- Covers the rear end of one wound stator tooth, holds the coil's two terminals and carries a circuit board.
- Measure from the motor's axis, tooth along x, and from the end of the iron stack.
- Tooth: neck 2.6 wide from x 10.6 to 16.4; shoe 4 wide down to radius 9.6; yoke out to 19. Two 1 mm holes at x 17.5, y ±2.6. A keyway 1.6 wide runs along its back, from x 18 outwards.
- Film 0.125 thick lines both flanks and stands 1.4 out of the stack.
- Coil: 90 turns of 0.3 mm wire, wound under tension on the fitted part.
- Terminals: 0.6 mm brass pins, 5 long, at x 17.1, y ±2.2. Each takes a wire wrap 0.7 high below the board.
- The board is 1 thick, with its underside at 4.7.
- It lives at about 110 °C next to live copper. We need 600,000 a year.

Winding tension, 110 °C and live wire point to glass-filled, flame-retardant PBT. It is moulded round the two pins, so they need no pressing in and sit true to the board.

The saddle is 2.6 mm wide like the neck, so the film lies flat along both. It is 1.7 mm high with 0.5 mm corners for the wire to turn on. A cheek 3.3 mm high on the shoe keeps the inner turns from the bore.

On the yoke stands a wall 3.7 mm high and 8 mm wide. It grips the pins over 2.4 mm, which leaves 2.6 mm for wrap, board and solder. A post between them rises to 4.7 mm. The board rests there, with 1 mm under it for the 0.7 mm wraps.

Two tapered pegs, 1.4 mm long, locate the part until the coil holds it. The wall has a groove in its back, in line with the tooth's keyway. Everything but the pegs rises from the face on the iron, where the mould parts.

The model, in FreeCAD:

```python
"""Rear insulator: the front insulator's shape, moulded round the coil's two pins, with a post that carries the circuit board. z = 0 is the end of the iron stack."""

import math
import FreeCAD as App
import Part
from FreeCAD import Vector

MOULD_DRAFT = 1
DOWEL_D = 1.5
SHEET_T = 0.5
AIR_GAP = 0.4
YOKE_X, TOOTH_W = 16.4, 2.6
SHOE_X, SHOE_TIP_X, SHOE_W = 10.6, 10.1, 4
SLOT_R = 0.4
KEYWAY_X, KEYWAY_W = 18, DOWEL_D + 0.1  # in the back of each tooth
PEG_X, PEG_Y, PEG_HOLE, PEG_L = 17.5, 2.6, 1, 1.4
SADDLE_H, SADDLE_R, CHEEK_H, WALL_H, POST_H = 1.7, 0.5, 3.3, 3.7, 4.7
WALL_R, WALL_W, POST_W = 18.3, 8, 1.6
PIN_D, PIN_L, PIN_EDGE, PIN_X, PIN_Y, PIN_DEPTH = 0.6, 5, 0.1, 17.1, 2.2, 2.4
CORE_D = 14.2
MAGNET_T = 2
BOND = 0.1  # elastic adhesive, cured hot, which takes up what the steel grows more than the magnet
MAGNET_BORE = CORE_D + 2 * BOND
ROTOR_D = MAGNET_BORE + 2 * MAGNET_T
STATOR_BORE = ROTOR_D + 2 * AIR_GAP  # the front bearing passes through it


def tan(angle):
    return math.tan(math.radians(angle))


PEGS = [(PEG_X, side * PEG_Y) for side in (-1, 1)]


def taper(outline, z0, z1, draft):
    """An outline raised from z0 to z1, narrowing by the draft."""
    start = outline(0).translated(Vector(0, 0, z0))
    end = outline(abs(z1 - z0) * tan(draft)).translated(Vector(0, 0, z1))
    return Part.makeLoft([start, end], True, True)


def rectangle(x0, x1, width, inset):
    x0, x1, y = x0 + inset, x1 - inset, width / 2 - inset
    return Part.makePolygon([Vector(x0, -y, 0), Vector(x1, -y, 0), Vector(x1, y, 0), Vector(x0, y, 0), Vector(x0, -y, 0)])


def stator_keyway(inset):
    """Rounded at the bottom of the keyway, and open past the back of the tooth."""
    r = SHEET_T / 2 - inset
    x0, x1, y = KEYWAY_X + inset, KEYWAY_X + 2 * KEYWAY_W - inset, KEYWAY_W / 2 - inset
    cx, cy = KEYWAY_X + SHEET_T / 2, KEYWAY_W / 2 - SHEET_T / 2
    up = Vector(0, 0, 1)
    return Part.Wire([
        Part.makeLine(Vector(x1, y, 0), Vector(cx, y, 0)),
        Part.makeCircle(r, Vector(cx, cy, 0), up, 90, 180),
        Part.makeLine(Vector(x0, cy, 0), Vector(x0, -cy, 0)),
        Part.makeCircle(r, Vector(cx, -cy, 0), up, 180, 270),
        Part.makeLine(Vector(cx, -y, 0), Vector(x1, -y, 0)),
        Part.makeLine(Vector(x1, -y, 0), Vector(x1, y, 0)),
    ])


def make_cheek():
    """The tooth's shoe, with the start of the slot's rounding."""
    bore = STATOR_BORE / 2
    flank = [(YOKE_X, TOOTH_W / 2), (SHOE_X, TOOTH_W / 2), (SHOE_TIP_X, SHOE_W / 2), (math.sqrt(bore**2 - SHOE_W**2 / 4), SHOE_W / 2)]
    upper = [Vector(x, y, 0) for x, y in flank]
    lower = [Vector(x, -y, 0) for x, y in flank]
    outline = Part.Wire([
        *Part.makePolygon(upper).Edges,
        Part.Arc(upper[-1], Vector(bore, 0, 0), lower[-1]).toShape(),
        *Part.makePolygon(lower[::-1] + [upper[0]]).Edges,
    ])
    tooth = Part.Face(outline).extrude(Vector(0, 0, CHEEK_H))
    corners = [e for e in tooth.Edges if abs(e.CenterOfMass.x - SHOE_X) < 0.001]
    tooth = tooth.makeFillet(SLOT_R, corners)
    return tooth.common(Part.makeBox(SHOE_X, WALL_W, CHEEK_H, Vector(0, -WALL_W / 2, 0)))


def make_front_insulator():
    """Sits on a tooth's end at z = 0, on two pegs: a saddle for the wire between a cheek on the shoe and a wall on the yoke."""
    saddle = Part.makeBox(YOKE_X - SHOE_X + 0.4, TOOTH_W, SADDLE_H, Vector(SHOE_X - 0.2, -TOOTH_W / 2, 0))
    top_sides = [e for e in saddle.Edges if abs(e.CenterOfMass.z - SADDLE_H) < 0.001 and abs(abs(e.CenterOfMass.y) - TOOTH_W / 2) < 0.001]
    saddle = saddle.makeFillet(SADDLE_R, top_sides)

    wall = Part.makeCone(WALL_R, WALL_R - WALL_H * tan(MOULD_DRAFT / 2), WALL_H)
    wall = wall.common(taper(lambda inset: rectangle(YOKE_X, YOKE_X + WALL_R, WALL_W, inset), 0, WALL_H, MOULD_DRAFT / 2))
    wall = wall.cut(taper(stator_keyway, WALL_H, 0, MOULD_DRAFT / 2))

    peg_r = (PEG_HOLE - 0.06) / 2
    pegs = [Part.makeCone(peg_r, peg_r - PEG_L * tan(MOULD_DRAFT), PEG_L, Vector(x, y, 0), Vector(0, 0, -1)) for x, y in PEGS]
    return saddle.multiFuse([make_cheek(), wall] + pegs).removeSplitter()


PIN_SEATS = [(PIN_X, side * PIN_Y, WALL_H - PIN_DEPTH) for side in (-1, 1)]


def make_pin():
    pin = Part.makeCylinder(PIN_D / 2, PIN_L)
    return pin.makeChamfer(PIN_EDGE, [e for e in pin.Edges if isinstance(e.Curve, Part.Circle)])


post = taper(lambda inset: rectangle(PIN_X - POST_W * 0.4, PIN_X + POST_W * 0.4, POST_W, inset), WALL_H, POST_H, MOULD_DRAFT)
insulator = make_front_insulator().fuse(post).removeSplitter()
pin = make_pin()
for seat in PIN_SEATS:
    insulator = insulator.cut(pin.translated(Vector(*seat)))

result = insulator
Part.show(result)
```
